Design the base frame of a robot's raised steel cover; 200 a year. Datum: centreline and sprocket axis, x right, y forward, mm.

The cover's 6 mm walls stand on it, outside at x ±220, y 8 and 904; a pipe tunnel, x ±70, ends at y -20. Twenty-two M8 screws hold it to the hull over a foam seal: x ±237 at y -4, 66, 165, 265, 365, 500, 640, 780, 918; x ±110 at y -6, 918.

An equipment tray (x ±190, y 158 to 582) passes up through it. Ahead of that it carries a control board on M3 pillars (x -156, -41, 74; y 756, 866) and two radios on M4 screws (x ±16, ±104; y 719). A plug body, 50 × 72, rises at x 125, y 805.

Stay inside x ±255. Loads: 300 kg on the cover; 5.6 kN jet recoil 300 mm higher.

One flat plate can be both the joint and the shelf for the electronics. It is laser cut from 6 mm S235, which welds readily to the steel walls, and is coated with the cover.

The plate measures 500 × 952 mm. Its rim reaches 30 mm outside the side walls, so every M8 screw can be reached from above. The holes are 9 mm. The recoil tips the cover with at most 5.6 × 0.3 = 1.7 kN m; across the 474 mm between the screw rows that is 3.5 kN, shared by nine screws.

The opening, 410 × 666 mm, clears the tray by 15 mm at each side. It also leaves 9 mm of plate inside the side walls.

From y 688 forward the plate stays whole as a shelf. Six M3 and four M4 threads are tapped straight into it, since 6 mm is deep enough for both. A 64 × 90 mm window lets the plug through with at least 7 mm all round.

The part in build123d (millimetres):

```python
"""Cover flange."""

from build123d import *

COVER_SCREWS = [(s * 237, y) for s in (-1, 1) for y in (-4, 66, 165, 265, 365, 500, 640, 780, 918)] + [(x, y) for x in (-110, 110) for y in (-6, 918)]
FUSE_AT, FUSE = (125, 805), (50, 96, 60)  # the service plug stands on the battery, under the lid
SHELF_Y, RADIO, RADIOS = 688, (56, 100, 28), {"Video radio": (-60, 719), "Data radio": (60, 719)}  # they lie across the robot
BOARD_AT = (-41, 811)
BOARD_HOLES = [(x, y) for x in (-55, 55) for y in (-115, 0, 115)]
COVER_T = 6
COVER_Y = (8, 904)
DOWN = (Align.CENTER, Align.CENTER, Align.MAX)


def outline(points, plane=Plane.XY):
    """A closed sketch through (u, v) or (u, v, corner radius)."""
    corners = [p[:2] for p in points]
    if sum(a[0] * b[1] - a[1] * b[0] for a, b in zip(corners, corners[1:] + corners[:1])) < 0:
        corners.reverse()
    with BuildSketch(plane) as sketch:
        Polygon(*corners, align=None)
        for u, v, radius in (p for p in points if len(p) > 2):
            fillet(sketch.vertices().sort_by_distance((u, v, 0))[0], radius)
    return sketch.sketch


def panel(u0, u1, v0, v1, radius=0, plane=Plane.XY):
    return outline([(u, v, radius)[:3 if radius else 2] for u, v in ((u0, v0), (u1, v0), (u1, v1), (u0, v1))], plane)


def holes(plane, points, diameter, depth):
    """Plain holes down from a plane."""
    with Locations(plane), Locations(*points):
        Cylinder(diameter / 2, depth, align=DOWN, mode=Mode.SUBTRACT)


def level(z):
    return Plane.XY.offset(z)


def foot_holes(at, size):
    return [(at[0], at[1] + s * (size[1] / 2 - 6)) for s in (-1, 1)]


def on_board(x, y):
    """The board lies across the robot."""
    return BOARD_AT[0] + y, BOARD_AT[1] - x


RADIO_SCREWS = [(x + v, y) for x, y in RADIOS.values() for _, v in foot_holes((0, 0), RADIO)]


def cover_frame(thickness, opening, hole):
    with BuildPart() as frame:
        extrude(panel(-250, 250, -20, 932, 8), thickness)
        extrude(opening, thickness, mode=Mode.SUBTRACT)
        holes(level(thickness), COVER_SCREWS, hole, thickness)
    return frame.part


with BuildPart() as flange:  # its fore part is the shelf of the board and the radios
    add(cover_frame(COVER_T, panel(-205, 205, COVER_Y[0] + 14, SHELF_Y, 10), 9))
    holes(level(COVER_T), [on_board(*p) for p in BOARD_HOLES], 3, COVER_T)
    holes(level(COVER_T), RADIO_SCREWS, 4, COVER_T)
    with BuildSketch():
        with Locations(FUSE_AT):
            RectangleRounded(FUSE[0] + 14, FUSE[1] - 6, 6)
    extrude(amount=COVER_T, mode=Mode.SUBTRACT)

result = flange.part
```
